The back of a motor's controller box is where people turn the jog knob and plug in the power. Please lay out the lid that closes it.

Datum: centre of the box, y across, z up.

- Box: 58 × 42 mm outside, corners cut by 2.5 mm, M2.5 threads at (±25.5, ±17.5).
- Jog potentiometer: M7 bush with 5 mm of thread, 2 mm nut; knob 16 mm in diameter.
- Power socket: snaps into a 9 × 6.5 mm window in a 2 mm panel, and reaches 5 mm inside.
- Two data leads with their plugs on: split bushings for an 8 mm hole with flats 7.3 mm apart, panel 2 mm, head 10 mm.
- Inside, a board's top face is at z −10.6, right up to the lid. Its plugs reach z −3.5 between y −9 and 23.

It must come off for service. 200 a year; solvent ink is about.

The socket and the bushings both snap into a 2 mm panel, so that sets the thickness. The lid is flat 5052 sheet, laser cut, since the bushing holes need flats and the socket a rectangular window, which a drill can't make.

The layout follows from the board inside:

- **Power window** at (−18, −6). It is beside the board's plugs, and its lower edge is at z −9.25, 1.35 mm above the board.
- **Knob** above it, at (−16.5, 10.5), in a 7.3 mm hole for the M7 bush. Its lower edge is at z 2.5, which leaves room for the power plug.
- **Data leads** at (7, 9) and (18, 9), high enough to pass over the plugs. Their 10 mm heads are 1 mm apart. The flats stop the bushings from turning.

Four 2.9 mm holes take the screws into the box. With them out, the lid comes off on the slack of its leads.

The model, in build123d:

```python
"""Rear lid."""

from build123d import *

CLEAR = {2: 2.4, 2.5: 2.9, 3: 3.4, 4: 4.5, 5: 5.5, 6: 6.6}
CASE_W = 58
CASE_H = 42
CASE_CORNER = 2.5
LID_T = 2
CASE_SCREWS = [(y, z) for y in (-25.5, 25.5) for z in (-17.5, 17.5)]
KNOB_AT = (-16.5, 10.5)
POT_HOLE = 7.3
POWER_AT, POWER_WINDOW = (-18, -6), (9, 6.5)
DATA_BUSHES = {"data out": (7, 9), "data in": (18, 9)}
RELIEF_HOLE = 8
RELIEF_FLATS = 7.3


def mirrored(half):
    """A closed outline from its half on +y."""
    return [*half, *[(-y, z) for y, z in reversed(half)]]


CASE_SECTION = mirrored([(CASE_W / 2 - CASE_CORNER, -CASE_H / 2), (CASE_W / 2, CASE_CORNER - CASE_H / 2), (CASE_W / 2, CASE_H / 2 - CASE_CORNER), (CASE_W / 2 - CASE_CORNER, CASE_H / 2)])
REAR_LID_HOLES = [(CASE_SCREWS, CLEAR[2.5]), ([KNOB_AT], POT_HOLE)]


def lid(holes):
    """A lid lying flat, outer face at z = 0: its x is the brief's y, across the box, and its y is the brief's z, up."""
    with BuildPart() as sheet:
        with BuildSketch():
            Polygon(*CASE_SECTION, align=None)
            for places, d in holes:
                with Locations(*places):
                    Circle(d / 2, mode=Mode.SUBTRACT)
        extrude(amount=LID_T)
    return sheet.part


with BuildPart() as sheet:
    add(lid(REAR_LID_HOLES))
    with BuildSketch():
        with Locations(*DATA_BUSHES.values()):
            Circle(RELIEF_HOLE / 2)
            Rectangle(RELIEF_FLATS, RELIEF_HOLE, mode=Mode.INTERSECT)
        with Locations(POWER_AT):
            Rectangle(*POWER_WINDOW)
    extrude(amount=LID_T, mode=Mode.SUBTRACT)

result = sheet.part
```
